Front half of a toy astronaut's rigid figure: a 94 mm helmet ball on a torso and two legs. With x rearward and z up from the floor under the ball's centre at z 118, it meets the rear shell at x 0 on the helmet and x 6 on the torso, where 2.3 mm screws arrive at (y, z) ±28.6, 136.4; ±28.4, 95.4; ±35.3, 41.3; it carries a visor and eye board (screws at y 0, z 105 and 131; eyes at y ±13.5), a main board (holes 45 × 30 about z 60.5, x −12), a 6 mm microphone in an 8 mm rubber sleeve (y −6.5, z 66), two 0.8 mm leads to each leg (in slots that open at x 4, y ±11, z 39.9), half of each 14.3 mm shoulder peg (x 6, y ±35.7, z 71.3, tilted up 16°) and half of each ankle key (x 6, y ±25.6, z 30; 8 × 15 mm in the leg's floor, with a plate of 16 × 20 × 1.6 mm on top of that floor). Worst loads: 100 N on the crown, 70 N on a glove 47 mm from the shoulder; 100,000 a year.

Everything here can face one way, so the shell is a single ABS moulding drawn straight forward, with 2.0 mm walls. Shoulder bores and ankle slots are cut in half by the seam and need no slide.

The six screw posts are 5 mm across and reach past the seam, so they find their sockets before the 1.5 mm step joint meets. The four long helmet posts are hollowed from the front, under the visor, which avoids thick plastic and hides the holes.

Under the visor the face is a flat wall at x −33, 1.6 mm thick. Two collars, 7 mm across, locate what lies on it. Two tunnels of 11 × 15 mm run back to the eye board and keep each eye's light apart. Two pins fit that board one way up only.

Ribs in each leg reach over the ankle key and take the thrust when the boot is screwed on. The crown load and the pull on the glove remain to be tested.

CAD program (build123d, mm):

```python
"""Front shell."""

import functools
import math
from build123d import *

DRAFT = math.tan(math.radians(0.7))  # on walls along the draw
PLAY = 0.1  # round spigots and trapped pieces
BIG = dict(d=2.3, pilot=1.8, post=5.0, clear=2.5, well=4.8, spigot=1.9)  # these posts find their sockets before the lip meets
SMALL = dict(d=2.0, pilot=1.6, post=4.0, clear=2.2, well=4.2, spigot=1.2)
VISOR_SCREW = dict(pilot=2.0, post=4.6)  # polycarbonate takes a wider pilot
LEAD_IN = 0.3
RIB = 1.1
WALL = 2.0
LIP, LIP_PLAY = 1.5, 0.08  # step joint along the seam: its height, and its play each way
SEAM_X, SEAM_JOG = 6, (82.3, 86)  # the helmet parts at x = 0, the torso here; the seam crosses the neck between these heights
BODY_SCREWS = [(28.6, 136.4, 2), (28.4, 95.4, 2), (35.3, 41.3, 8)]  # y, z, and the x at which post and well meet
HELMET_R, HELMET_Z = 47, 118
EAR_Z, EAR_EDGE = 116.7, 1
EAR_REAR = [(-3, 52.9, 14.8, 6), (3, 52.6, 14.6, 6), (10, 50.9, 13.4, 5.2), (17.5, 46.4, 10.6, 3)]  # x, half width, half height, corner radius
EAR_FRONT = [(2, 52.9, 14.8, 6), (-3, 52.6, 14.6, 6), (-7.5, 52.1, 14.1, 6), (-10.3, 51.3, 13.2, 5.6), (-11.5, 50.1, 12, 5)]
EAR_BUMP_D, EAR_BUMP_H, EAR_BUMP_Y, EAR_BUMP_PITCH = 4.8, 2.6, 47.9, 12.4
RIDGE_Y, RIDGE_Z, RIDGE_R, RIDGE_FRONT = 21.3, 155.2, 7.4, -19.5
RIDGE_BEND, RIDGE_LEAN = 33.2, 14  # behind the seam the ridges curve down and in
BEAD_Y, BEAD_Z, BEAD_D, BEAD_FRONT = 28.3, 151.2, 4.4, -17.5
VISOR_EDGE = [(-60, 81.8, 0), (-6.2, 88.2, 10), (-5.6, 101, 1), (-12, 102.8, 2.5), (-12, 131.5, 8), (-21, 148.7, 18), (-60, 156, 0)]  # x, z, radius
VISOR_WALL, FACE_WALL, FACE_X = 1.5, 1.6, -33  # the flat face under the visor
FACE_R = HELMET_R - VISOR_WALL - PLAY
EYE_Y, EYE_W, EYE_H, EYE_TUNNEL = 13.5, 11, 15, 4
VISOR_POSTS = [(0, HELMET_Z - 13), (0, HELMET_Z + 13)]
FACE_COLLAR = (7, 2.1)  # round each of the visor's posts: diameter and height
BOARD_T = 1.0
EYE_BOARD_X = FACE_X + FACE_WALL + EYE_TUNNEL
EYE_PINS, EYE_PIN_D = [(-16, 12), (16, 12)], 2  # they locate the eye board, one way up only
CHEST_X, CHEST_Z, CHEST_BOX = -32.4, 66, (28, 16)  # the box on the chest
MIC_Y = -6.5
SLEEVE_D = 8
SLEEVE_H = 3.8
MAIN_X = -12
MAIN_Z = 60.5
MAIN_HOLES = (45, 30)
FORK = (1, 4)
LEG_FORK = (4, 11, 39.9)
TORSO = [(32, -14.5, 27.5, 35), (48, -28.6, 32.9, 38.8), (64, -30.7, 33.5, 37.2), (80, -25.8, 31.3, 32.6), (96, -15, 25.5, 26.5)]  # z, front, back, half width
TORSO_FULL = 2.5  # 2 is an ellipse, more is fuller
CROTCH_Z, TROUSERS_PROUD = 36, 0.5
TROUSERS = [(60, 20, 0), (60, 39.2, 0), (19, 39.8, 7), (18, 61.5, 7), (-9, 62, 6), (-16, 54, 6), (-60, 53, 0), (-60, 20, 0)]  # x, z, radius
LEG_Y, LEG_R, LEG_Z, THIGH = 25.6, 15.2, 30, (51, 62)
ANKLE_PLATE, ANKLE_T, ANKLE_TUBE, ANKLE_SCREW_Y = (16, 20), 1.6, (8, 6.4), 5.4
ANKLE_RIB_Y, ANKLE_RIB_H = 8.7, 2.8  # ribs of both shells reach over the key's plate and take the driver's thrust
SHOULDER_Y, SHOULDER_Z, SHOULDER_TILT, SHOULDER_D = 35.7, 71.3, 16, 21.4
PEG_L = 3.8
PEG_FLANGE = (17.6, 1.8)
SHOULDER_BORE = 14.5


def rim(corners, grow=0.0):
    """A closed outline through corners (u, v, radius), counter-clockwise, grown all round by grow."""
    points, bends, edges = [Vector(u, v) for u, v, _ in corners], [], []
    for k, (_, _, r) in enumerate(corners):
        a, b = (points[k] - points[k - 1]).normalized(), (points[(k + 1) % len(points)] - points[k]).normalized()
        turn = math.atan2(a.cross(b).Z, a.dot(b))
        out = Vector(a.Y + b.Y, -a.X - b.X).normalized()
        tip, r = points[k] + out * (grow / math.cos(turn / 2)), r and max(r + math.copysign(1, turn) * grow, 0.2)
        reach = r * abs(math.tan(turn / 2))
        bends.append((tip - a * reach, tip - out * math.copysign(r / math.cos(turn / 2) - r, turn), tip + b * reach, r))
    for k, (start, middle, end, r) in enumerate(bends):
        if (start - bends[k - 1][2]).length > 1e-6:
            edges.append(Edge.make_line(bends[k - 1][2], start))
        if r:
            edges.append(Edge.make_three_point_arc(start, middle, end))
    return Wire(edges)


def oblong(u0, u1, v0, v1, r=0.0):
    return [(u0, v0, r), (u1, v0, r), (u1, v1, r), (u0, v1, r)]


def centred(u, v, wide, high, r=0.0):
    return oblong(u - wide / 2, u + wide / 2, v - high / 2, v + high / 2, r)


def slab(corners, plane, a, b, grow=0.0, draft=0.0):
    """An outline drawn out from a to b along the plane's normal; draft is what it grows by for each millimetre."""
    if not draft:
        return Solid.extrude(plane.offset(a) * Face(rim(corners, grow)), plane.z_dir * (b - a))
    return Solid.make_loft([plane.offset(a) * rim(corners, grow), plane.offset(b) * rim(corners, grow + draft * abs(b - a))], ruled=True)


def rod(at, way, length, d, draft=0.0):
    """A round bar or hole from a point along a direction; its radius grows by draft for each millimetre."""
    plane = Plane(at, z_dir=way)
    return Solid.make_cone(d / 2, d / 2 + draft * length, length, plane) if draft else Solid.make_cylinder(d / 2, length, plane)


def turned(corners, plane=Plane.XY):
    """A section (r, z, radius) turned about the plane's normal."""
    return plane * Solid.revolve(Plane.XZ * Face(rim(corners)), 360, Axis.Z)


def oval(z, front, back, half, full, start=1):
    """A rounded level outline that is widest at the torso's seam."""
    power = lambda v: math.copysign(abs(v) ** (2 / full), v)
    steps = [k * math.pi / 12 for k in range(24)]
    turns = [t - 0.11 * (full - 2) ** 0.6 * math.sin(4 * t) + math.pi * (start < 0) for t in steps]
    points = [Vector(SEAM_X + power(math.cos(t)) * (back - SEAM_X if math.cos(t) > 0 else SEAM_X - front), half * power(math.sin(t)), z) for t in turns]
    return Wire([Edge.make_spline(points, periodic=True, parameters=list(range(25)))])


def stack(rows, full, inset=0.0, start=1):
    """A smooth body through level rows (z, front, back, half width), its faces moved in by inset."""
    near = [(rows[max(k - 1, 0)], rows[min(k + 1, len(rows) - 1)]) for k in range(len(rows))]
    moves = [[inset * math.hypot(1, (b[i] - a[i]) / (b[0] - a[0])) for i in (1, 2, 3)] for a, b in near]
    return Solid.make_loft([oval(z, front + m[0], back - m[1], half - m[2], full, start) for (z, front, back, half), m in zip(rows, moves)])


def roof(z, top=200.0):
    """All above a floor at z that rises both ways from the torso's seam, for draft."""
    return slab([(SEAM_X - 0.4, z, 0), (SEAM_X + 0.4, z, 0), (SEAM_X + 70, z + 70 * DRAFT, 0), (SEAM_X + 70, top, 0), (SEAM_X - 70, top, 0), (SEAM_X - 70, z + 70 * DRAFT, 0)], Plane.XZ, -70, 70)


def one(shape):
    """The result of a boolean as a single shape."""
    return Compound(list(shape)) if isinstance(shape, list) else shape


def left_and_right(shape):
    return [shape, shape.mirror(Plane.XZ)]


def obround(u, v, wide, high):
    return centred(u, v, wide, high, min(wide, high) / 2)


def post(tip, way, length, screw):
    """A screw post from its tip to its root."""
    return rod(tip, way, length, screw["post"], DRAFT)


def bore(mouth, way, depth, d, draft=0.0, lead=LEAD_IN):
    """A hole with a lead-in; it narrows by draft for each millimetre."""
    r = d / 2
    return turned([(0, -0.5, 0), (r + lead, -0.5, 0), (r + lead, 0, 0), (r, lead, 0), (r - draft * depth, depth, 0), (0, depth, 0)], Plane(mouth, z_dir=way))


def pilot(tip, way, depth, screw):
    """The hole that a thread-forming screw cuts its thread in."""
    return bore(tip, way, depth, screw["pilot"], 0.8 * DRAFT)


def mirrored(places):
    """Places (y, ...) on the left and on the right."""
    return [(s * y, *rest) for y, *rest in places for s in (-1, 1)]


X, Y, Z = Vector(1, 0, 0), Vector(0, 1, 0), Vector(0, 0, 1)


def ball(r, side=1):
    return Solid.make_sphere(r, Plane((0, 0, HELMET_Z), x_dir=(-side, 0, -0.2), z_dir=Y))


def shoulder(side=-1, swing=0.0):
    """An arm's frame on the left (-1) or right (1): x out along the shoulder's axis, y down the arm."""
    out = Vector(0, side * math.cos(math.radians(SHOULDER_TILT)), math.sin(math.radians(SHOULDER_TILT)))
    return Plane((SEAM_X, side * SHOULDER_Y, SHOULDER_Z), x_dir=out, z_dir=(X * -side).rotate(Axis((0, 0, 0), out), side * swing))


def ears(side, inset):
    rows = EAR_REAR if side > 0 else EAR_FRONT
    end = rows[-1][0] - side * inset
    rows = rows[:-1] if side < 0 and inset > 1.5 else rows
    pods = Solid.make_loft([Plane.YZ.offset(x) * rim(centred(0, EAR_Z, 2 * wide, 2 * high, r), -inset * (1.15 if x > 5 else 1)) for x, wide, high, r in rows])
    if inset:
        return one(pods & slab(oblong(*sorted((end, -side * 9)), 0, 200), Plane.XZ, -70, 70))
    return pods.fillet(EAR_EDGE, pods.faces().sort_by(Axis.X)[-1].edges()) if side > 0 else pods


def ridges(side, inset):
    r, middle = RIDGE_R - inset, Vector(0, RIDGE_Y, RIDGE_Z)
    if side > 0:
        down = (-Z).rotate(Axis.X, -RIDGE_LEAN)
        return left_and_right(Solid.make_torus(RIDGE_BEND, r, Plane(middle + down * RIDGE_BEND, x_dir=-X, z_dir=down.cross(X))))
    end = -RIDGE_FRONT - inset
    return left_and_right(turned([(0, -2, 0), (r + 2 * DRAFT, -2, 0), (r - end * DRAFT, end, 1.2), (0, end, 0)], Plane(middle, x_dir=-Z, z_dir=-X)))


def legs(side, inset):
    r, (knee, top) = LEG_R - inset, THIGH
    leg = turned([(0, LEG_Z - 3, 0), (r, LEG_Z - 3, 0), (r, knee, 30 - inset), (r - 5, top, 0), (0, top, 0)], Plane((SEAM_X, LEG_Y, 0), x_dir=X * -side))
    return left_and_right(one(leg & roof(LEG_Z + inset)))


@functools.cache
def figure(side, inset=0.0):
    """Helmet, ears, lamp ridges, torso and legs as one body, its faces moved in by inset."""
    with BuildPart() as skin:
        add(ball(HELMET_R - inset, side))
        add([ears(side, inset), *ridges(side, inset)])
        add(stack(TORSO, TORSO_FULL, inset, -side) & roof(CROTCH_Z + inset))
        if not inset:
            add(stack(TORSO, TORSO_FULL, -TROUSERS_PROUD, -side) & slab(TROUSERS, Plane.XZ, -70, 70) & roof(CROTCH_Z))
        add(legs(side, inset))
    return skin.part


def half_space(side, shift=0.0):
    """All on one side of the body's seam."""
    line = [(SEAM_X + shift, 0, 0), (SEAM_X + shift, SEAM_JOG[0], 0), (shift, SEAM_JOG[1], 0), (shift, 200, 0)]
    return slab([*line, (-90, 200, 0), (-90, 0, 0)] if side < 0 else [*line[::-1], (90, 0, 0), (90, 200, 0)], Plane.XZ, -90, 90)


def lip_zone(play):
    """Where the step joint runs: all round the seam but past the shoulders."""
    frame = shoulder()
    gaps = left_and_right(slab(centred(-2, 0, 14, PEG_FLANGE[0] + 0.4 - 2 * play), frame, -20, 20))
    return one(half_space(1, -LIP - play).cut(*gaps))


def about_shoulder(section):
    frame = shoulder()
    return left_and_right(turned(section, Plane(frame.origin, x_dir=frame.y_dir + frame.z_dir * 0.3, z_dir=frame.x_dir)))


def shoulder_pads():
    r = SHOULDER_D / 2
    return about_shoulder([(0, -3.4, 0), (r, -3.4, 0), (r, -0.35, 0), (3, 0, 0), (0, 0, 0)])


def shoulder_seats():
    """Flats inside the wall, which the arms' flanges bear on."""
    frame, u, half = shoulder(), PLAY - PEG_L + 0.1, PEG_FLANGE[0] / 2 + 0.8
    across = Plane(frame.origin, x_dir=frame.x_dir, z_dir=frame.y_dir)
    return left_and_right(slab([(u, -0.4, 0), (u - 20 * DRAFT, -20, 0), (4, -20, 0), (4, 20, 0), (u - 20 * DRAFT, 20, 0), (u, 0.4, 0)], across, -half, half))


def shoulder_bores():
    r = SHOULDER_BORE / 2
    return about_shoulder([(0, -6, 0), (r, -6, 0), (r, -0.3, 0), (r + 0.6, 0.3, 0), (0, 0.3, 0)])


def ankle_slots():
    return left_and_right(slab(centred(SEAM_X, LEG_Y, ANKLE_TUBE[0] + 2 * PLAY, 2 * ANKLE_SCREW_Y + SMALL["post"] + 4 * PLAY, 1), Plane.XY, LEG_Z - 1, LEG_Z + WALL + 1))


def ankle_ribs(side):
    """Each stands on the floor of a leg and reaches over the key's plate, with a lead-in at the seam."""
    over, foot, wall = LEG_Z + WALL + ANKLE_T + PLAY, ANKLE_PLATE[0] / 2 - 0.7, LEG_R - WALL / 2
    profile = [(foot, LEG_Z + 1), (wall, LEG_Z + 1), (wall, over + ANKLE_RIB_H), (0.3, over + ANKLE_RIB_H - 0.2), (0.3, over + 0.6), (1.3, over + 0.08), (foot, over)]
    outline = slab([(SEAM_X + side * x, z, 0) for x, z in profile[::side]], Plane.XZ, -60, 60)
    blades = [slab(centred(LEG_Y + s * ANKLE_RIB_Y, LEG_Z + 4, RIB, 12), Plane.YZ, SEAM_X, SEAM_X + side * wall, 0, 0.8 * DRAFT) for s in (-1, 1)]
    leg = rod((SEAM_X, LEG_Y, LEG_Z), Z, 12, 2 * wall)
    return [rib for blade in blades for rib in left_and_right(one(one(blade & outline) & leg))]


def fork(mouth, way, slot_way, length, reach):
    """A plate from the wall toward the seam, with a slot that leads are pressed into; reach is how far it runs on to each side."""
    (wide, deep), plane = FORK, Plane(mouth, x_dir=-Vector(way), z_dir=Vector(slot_way).cross(way))
    half, lean = wide / 2, length * DRAFT
    corners = [(0, -reach[0], 0), (length, -reach[0] - lean, 0), (length, reach[1] + lean, 0), (0, reach[1], 0), (0, half + 0.4, 0), (0.6, half + 0.05, 0), (deep, half, 0), (deep, -half, 0), (0.6, -half - 0.05, 0), (0, -half - 0.4, 0)]
    blade = slab(centred(0, 0, 20, RIB), Plane(mouth, x_dir=slot_way, z_dir=-Vector(way)), -1, length + 1, 0, 0.8 * DRAFT)
    return one(slab(corners, plane, -2, 2) & blade)


def visor_zone(grow=0.0):
    return slab(VISOR_EDGE, Plane.XZ, -60, 60, grow)


def face_rebate(inset=0.0):
    """What the visor takes off the front of the helmet, down to the face under it."""
    return one(visor_zone(inset) - (ball(FACE_R - inset, -1) & slab(oblong(-60, 60, 60, 180), Plane.YZ, FACE_X + inset, 60)))


def chest_box(inset=0.0):
    return slab(centred(0, CHEST_Z, *CHEST_BOX, 4), Plane.YZ, CHEST_X + inset, -20, -inset, 4 * DRAFT)


def post_cores(grow=0.0):
    """Holes from under the visor that hollow the long posts of the helmet."""
    return [rod((-8 + grow, y, z), -X, 30, 2.9 + 2 * grow, DRAFT) for y, z, _ in mirrored(BODY_SCREWS[:2])]


def main_holes():
    return [(s * MAIN_HOLES[0] / 2, MAIN_Z + t * MAIN_HOLES[1] / 2) for s in (-1, 1) for t in (-1, 1)]


def eye_outline(y):
    return obround(y, HELMET_Z, EYE_W, EYE_H)


@functools.cache
def make_front_shell():
    r, bead, inner = EAR_BUMP_D / 2, BEAD_D / 2, FACE_X + FACE_WALL
    bumps = [turned([(0, -1, 0), (r, -1, 0), (r - 0.1, EAR_BUMP_H, 2), (0, EAR_BUMP_H, 0)], Plane((EAR_FRONT[-1][0], EAR_BUMP_Y, EAR_Z + s * EAR_BUMP_PITCH / 2), x_dir=-Y, z_dir=-X)) for s in (-1, 1)]
    beads = turned([(0, 3, 0), (bead + 0.2, 3, 0), (bead, -BEAD_FRONT, 0.8), (0, -BEAD_FRONT, 0)], Plane((0, BEAD_Y, BEAD_Z), x_dir=-Y - Z, z_dir=-X))
    shank, (collar_d, collar_h) = (EYE_PIN_D - PLAY) / 2, FACE_COLLAR
    pin = [(0, -5, 0), (1.6, -5, 0), (1.5, 0, 0), (shank, 0, 0), (shank, BOARD_T + 0.5, 0), (shank - 0.4, BOARD_T + 1.2, 0), (0, BOARD_T + 1.2, 0)]
    collar = [(0, -0.5, 0), (collar_d / 2, -0.5, 0), (collar_d / 2, collar_h - 0.4, 0), (collar_d / 2 - 0.25, collar_h, 0), (0, collar_h, 0)]
    with BuildPart() as room:
        add(figure(-1, WALL))
        add(chest_box(FACE_WALL))
        add([face_rebate(FACE_WALL), *shoulder_seats()], mode=Mode.SUBTRACT)
        # what stands inside the shell is taken out of its room
        add([post((x, y, z), -X, 40, BIG) for y, z, x in mirrored(BODY_SCREWS)], mode=Mode.SUBTRACT)
        add([post((MAIN_X, y, z), -X, 20, SMALL) for y, z in main_holes()], mode=Mode.SUBTRACT)
        add([post((EYE_BOARD_X, y, z), -X, 6, BIG) for y, z in VISOR_POSTS] + [slab(eye_outline(y), Plane.YZ, EYE_BOARD_X, inner - 1, 1.2, DRAFT) for y in (-EYE_Y, EYE_Y)], mode=Mode.SUBTRACT)
        add([turned(pin, Plane((EYE_BOARD_X, y, HELMET_Z + z), z_dir=X)) for y, z in EYE_PINS], mode=Mode.SUBTRACT)
        add(rod((CHEST_X + FACE_WALL + SLEEVE_H, MIC_Y, CHEST_Z), -X, 5, SLEEVE_D + 2, DRAFT), mode=Mode.SUBTRACT)
        add([*ankle_ribs(-1), *left_and_right(fork(LEG_FORK, X, Z, 28, (6, 1.6)))], mode=Mode.SUBTRACT)
    with BuildPart() as shell:
        add(figure(-1))
        add([*shoulder_pads(), chest_box(), *left_and_right(beads)])
        add(half_space(-1), mode=Mode.INTERSECT)
        add(face_rebate(), mode=Mode.SUBTRACT)
        add([s for bump in bumps for s in left_and_right(bump)])
        add([turned(collar, Plane((FACE_X, y, z), z_dir=-X)) for y, z in VISOR_POSTS])  # collars locate diffuser, mask and visor
        add([bore((FACE_X - collar_h, y, z), X, collar_h, VISOR_SCREW["post"] + 1.5 * PLAY, 0, 0.2) for y, z in VISOR_POSTS], mode=Mode.SUBTRACT)
        add(figure(-1, WALL / 2 - LIP_PLAY) & lip_zone(LIP_PLAY), mode=Mode.SUBTRACT)
        add(room.part, mode=Mode.SUBTRACT)
        add([post((x, y, z), -X, 5, BIG) for y, z, x in mirrored(BODY_SCREWS)])  # the posts reach across the seam
        add([*shoulder_bores(), *ankle_slots(), *post_cores()], mode=Mode.SUBTRACT)
        add([pilot((x, y, z), -X, 9, BIG) for y, z, x in mirrored(BODY_SCREWS)] + [pilot((MAIN_X, y, z), -X, 8, SMALL) for y, z in main_holes()], mode=Mode.SUBTRACT)
        add([slab(eye_outline(y), Plane.YZ, FACE_X - 1, EYE_BOARD_X + 1, 0, DRAFT) for y in (-EYE_Y, EYE_Y)] + [rod((FACE_X - 1, y, z), X, 9, BIG["clear"]) for y, z in VISOR_POSTS], mode=Mode.SUBTRACT)
        add([rod((CHEST_X + FACE_WALL, MIC_Y, CHEST_Z), X, 5, SLEEVE_D - 0.2, DRAFT), rod((CHEST_X - 1, MIC_Y, CHEST_Z), X, 4, 1.6)], mode=Mode.SUBTRACT)  # microphone pocket and sound hole
    return shell.part


result = make_front_shell()
```
